The motor of a robot joint needs a bulkhead that carries its stator, both rotor bearings and the driver board, and leads 10 W of winding heat to the shell; 1,500 a year. From the joint's front face, the stator (30 mm bore with a flat 14.4 mm off centre, 1.1 Nm) lies at 34.2 to 44.2 mm, its coils, 33.6 to 46.6 mm across, end at 45.6 mm, the 57 mm rotor round it ends at 44.2 mm, and the 8 × 16 × 5 mm bearings start at 34.7 and 41.2 mm, with a 0.6 mm wave spring ahead of the rear one. The housing is bored 59 mm, ends at 49.7 mm but for four tabs that run on to 52.3 mm (11.2 mm wide, the one at 270° 12.2 mm), and sends in M3 screws at 47 mm, every 90°; the 56.4 mm board lies at 50.7 to 52.3 mm, with sockets at 66° and 119.5° whose pins reach 49.3 mm, the motor's 16.2 × 2 mm plug must pass at 225°, and a 64 mm cover closes at 52.3 mm. Angles count anticlockwise as seen from the rear, with 90° at the top.

Heat and concentricity both ask for one piece from stator to shell, so sleeve, web and rim are turned from one 7075 bar, then milled and anodised dark. The sleeve is 29.94 mm outside, which leaves a glue film, and its flat keys the stator.

The front bearing is pressed into 15.995 mm. The rear one slides in 16.01 mm, so that the spring, resting on a 0.9 mm rib between them, can preload both. Ten 4.5 mm holes through the sleeve take out about 6 g.

The web is 1.2 mm thick and stays 0.9 mm behind the coils. Its slot, 20 × 5 mm, passes the plug. The rim has seats 0.1 mm clear of each tab, threads for the radial, board and cover screws, and two wells with floors at 48.3 mm, which keep the sockets' pins 1 mm off the metal.

The part in build123d (millimetres):

```python
"""End shield. The motor's bulkhead: stator and rotor bearings on its sleeve, the board on its back."""

from math import cos, hypot, radians, sin
from build123d import *

GLUE = 0.06
SPIGOT = 0.05  # play of the end shield in the housing, on diameter
SEAT = 0.005  # light press of the front bearing's outer ring, on diameter
FLOAT = 0.01  # seats that a bearing ring slides into
LEAD = 0.3  # lead-in chamfer
PITCH = {2: 0.4, 2.5: 0.45, 3: 0.5}  # ISO 261 coarse threads
SHELL_D = 64
MOTOR_HOUSING_END = 49.7
COVER_Z = 52.3
MOTOR_BORE = 59
STATOR_BORE = 30
STATOR_Z = 34.2
STACK = 10
STATOR_FLAT = 14.4
STATOR_END = STATOR_Z + STACK
BALL_D = 16
BALL_W = 5
FRONT_BALL_Z, REAR_BALL_Z, WAVE_H, RIB_BORE = 34.7, 41.2, 0.6, 14
TABS, TAB_W, TAB_GAP, TAB_BLEND = 4, 11.2, 0.1, 0.9
KEY_TAB_W, KEY_TAB_ANGLE = 12.2, 270  # the end shield goes in one way only
RADIAL_M = 3
RADIAL_Z = 47
RADIAL_LENGTH = 6
PORTS = ((66, 10.8), (119.5, 12))  # angle and width of the socket recesses
PORT_Z, PORT_ROOT = 46.5, 29
WELL_W, WELL_OUT, WELL_Z = 8.8, 27.8, 48.3  # the room for a bus socket's solder joints, behind the recess's wall
SHIELD_Z, RIM_BORE, WEB_Z, WEB_END, STATOR_STOP_D = 44.7, 47.6, 46.5, 47.7, 32.4
CORE_HOLE_D, CORE_HOLE_PCD, CORE_HOLES = 4.5, 22.6, 10
LEAD_ANGLE = 225
SLOT_R = 19.3
SLOT_L = 20
SLOT_W = 5
ROOM_D, LUG_PCD, LUG_R, LUG_ANGLES = 57.2, 55, 3.1, (30, 150, 210, 330)
CORNER = 1.35  # what a 2.5 mm cutter leaves
ROOM_CORNER = 2.1
COVER_M = 2
COVER_THREAD = 5.1
BOARD_T = 1.6
BOARD_Z = COVER_Z - BOARD_T
BOARD_PCD = 51.2
BOARD_ANGLES = (45, 165, 285)
BOARD_THREAD = 4.1
SOCKET_R = 26
UP = (Align.CENTER, Align.CENTER, Align.MIN)
DOWN = (Align.CENTER, Align.CENTER, Align.MAX)
OUTWARD = (Align.MIN, Align.CENTER)


def polar(d, angle):
    return (d / 2 * cos(radians(angle)), d / 2 * sin(radians(angle)))


def spaced(count, first=0):
    return [first + 360 * k / count for k in range(count)]


def pattern(pcd, angles):
    return [polar(pcd, a) for a in angles]


CORE_HOLE_AT = pattern(CORE_HOLE_PCD, spaced(CORE_HOLES, 180 / CORE_HOLES))
LUG_AT = pattern(LUG_PCD, LUG_ANGLES)
BOARD_AT = pattern(BOARD_PCD, BOARD_ANGLES)
TAB_ANGLES = [a for a in spaced(TABS) if a != KEY_TAB_ANGLE]


def corners(outline):
    """The (radius, z) corners of a turned outline, with its chamfers."""
    points, out = [(row[0] / 2, row[1]) for row in outline], []
    for k, (row, (r, z)) in enumerate(zip(outline, points)):
        if len(row) == 2:
            out.append((r, z))
            continue
        for r1, z1 in (points[k - 1], points[(k + 1) % len(points)]):
            share = row[2] / hypot(r1 - r, z1 - z)
            out.append((r + (r1 - r) * share, z + (z1 - z) * share))
    return out


def half_section(outline):
    with BuildSketch(Plane.XZ) as section:
        with BuildLine():
            Polyline(corners(outline), close=True)
        make_face()
    return section.sketch


def prism(sketch, z0, z1, mode=Mode.ADD):
    """Extrudes a sketch between two depths."""
    extrude(sketch.moved(Location((0, 0, z0))), amount=z1 - z0, dir=(0, 0, 1), mode=mode)


def holes(places, d, z0, z1):
    with Locations([(x, y, min(z0, z1)) for x, y in places]):
        Cylinder(d / 2, abs(z1 - z0), align=UP, mode=Mode.SUBTRACT)


def tapped_holes(places, m, z, depth):
    """Blind threads from the face at z, drilled two pitches further; a negative depth points forward."""
    holes(places, m, z, z + depth)
    holes(places, m - PITCH[m], z, z + depth + 2 * PITCH[m] * depth / abs(depth))


def radial(d, angle, z):
    """A place on a cylinder of diameter d, with its Z pointing outward."""
    return Plane((*polar(d, angle), z), x_dir=(0, 0, 1), z_dir=(*polar(2, angle), 0)).location


def radial_holes(angles, z, d, outside, depth):
    with Locations([radial(outside, a, z) for a in angles]):
        Cylinder(d / 2, depth, align=DOWN, mode=Mode.SUBTRACT)


def recess(angle, width, root, corner=CORNER, wall=SHELL_D / 2):
    """A straight-sided cut from the radius root out through a wall."""
    with BuildSketch() as cut:
        with PolarLocations(root, 1, angle):
            RectangleRounded(wall + corner + 0.1 - root, width, corner, align=OUTWARD)
    return cut.sketch


def at_tabs(outline):
    """An outline of a tab's width at each tab; one is wider than the rest."""
    with BuildSketch() as copies:
        with Locations([Rot(0, 0, a) for a in TAB_ANGLES]):
            add(outline(TAB_W))
        add(outline(KEY_TAB_W).rotate(Axis.Z, KEY_TAB_ANGLE))
    return copies.sketch


def board_room(gap=0, blend=ROOM_CORNER):
    """The room for the board between the four screw lugs."""
    with BuildSketch() as room:
        Circle(ROOM_D / 2 - gap)
        with Locations(LUG_AT):
            Circle(LUG_R + gap, mode=Mode.SUBTRACT)
        fillet([v for v in room.vertices() if abs(v.Y) > 1 and hypot(v.X, v.Y) > ROOM_D / 2 - gap - 0.01], blend)
    return room.sketch


def tab_seat(width):
    with BuildSketch() as cut:
        RectangleRounded(SHELL_D / 2 + 1.5, width + 2 * TAB_GAP, TAB_BLEND, align=OUTWARD)
        Circle((MOTOR_BORE - 2 * TAB_GAP) / 2, mode=Mode.SUBTRACT)
        fillet(cut.vertices().group_by(Axis.X)[0], TAB_BLEND)
    return cut.sketch


def winding_room():
    with BuildSketch() as room:
        Circle(RIM_BORE / 2)
        Circle(STATOR_STOP_D / 2, mode=Mode.SUBTRACT)
    return room.sketch


def lead_slot(wider=0):
    with BuildSketch() as slot:
        with PolarLocations(SLOT_R, 1, LEAD_ANGLE):
            SlotOverall(SLOT_L + 2 * wider, SLOT_W + 2 * wider, rotation=90)
    return slot.sketch


def joint_well(angle):
    """Open only toward the inside: the board roofs it."""
    return recess(angle, WELL_W, RIM_BORE / 2 - 2 * CORNER, wall=WELL_OUT - CORNER - 0.1)


RIB_Z, RIB_END = FRONT_BALL_Z + BALL_W, REAR_BALL_Z - WAVE_H
SEAT_FLAT = STATOR_FLAT - GLUE
END_SHIELD = [(BALL_D - SEAT, FRONT_BALL_Z, LEAD), (STATOR_BORE - GLUE, FRONT_BALL_Z, LEAD), (STATOR_BORE - GLUE, STATOR_END),
              (STATOR_STOP_D, STATOR_END), (STATOR_STOP_D, SHIELD_Z), (MOTOR_BORE - SPIGOT, SHIELD_Z, LEAD),
              (MOTOR_BORE - SPIGOT, MOTOR_HOUSING_END), (SHELL_D, MOTOR_HOUSING_END, 0.1), (SHELL_D, COVER_Z, 0.1),
              (RIM_BORE, COVER_Z), (RIM_BORE, WEB_END), (BALL_D + FLOAT, WEB_END, LEAD), (BALL_D + FLOAT, RIB_END),
              (RIB_BORE, RIB_END), (RIB_BORE, RIB_Z), (BALL_D - SEAT, RIB_Z)]
RADIAL_DRILLED = (MOTOR_BORE - RIM_BORE) / 2 + 1.2

with BuildPart() as shield:
    revolve(half_section(END_SHIELD), Axis.Z)
    prism(winding_room(), SHIELD_Z, WEB_Z, Mode.SUBTRACT)
    prism(recess(0, STATOR_BORE / 2, SEAT_FLAT), FRONT_BALL_Z, STATOR_END, Mode.SUBTRACT)
    holes(CORE_HOLE_AT, CORE_HOLE_D, FRONT_BALL_Z, WEB_END)
    prism(lead_slot(), WEB_Z, WEB_END, Mode.SUBTRACT)
    prism(board_room(), BOARD_Z, COVER_Z, Mode.SUBTRACT)
    prism(at_tabs(tab_seat), MOTOR_HOUSING_END - LEAD, COVER_Z, Mode.SUBTRACT)
    for angle, width in PORTS:
        prism(recess(angle, width, PORT_ROOT), PORT_Z, COVER_Z, Mode.SUBTRACT)
        prism(recess(angle, width, SOCKET_R), BOARD_Z, COVER_Z, Mode.SUBTRACT)
        prism(joint_well(angle), WELL_Z, BOARD_Z, Mode.SUBTRACT)
    tapped_holes(LUG_AT, COVER_M, COVER_Z, -COVER_THREAD)
    tapped_holes(BOARD_AT, COVER_M, BOARD_Z, -BOARD_THREAD)
    radial_holes(spaced(TABS), RADIAL_Z, RADIAL_M, MOTOR_BORE, RADIAL_LENGTH - 1.2)
    radial_holes(spaced(TABS), RADIAL_Z, RADIAL_M - PITCH[RADIAL_M], MOTOR_BORE, RADIAL_DRILLED)

result = shield.part
```
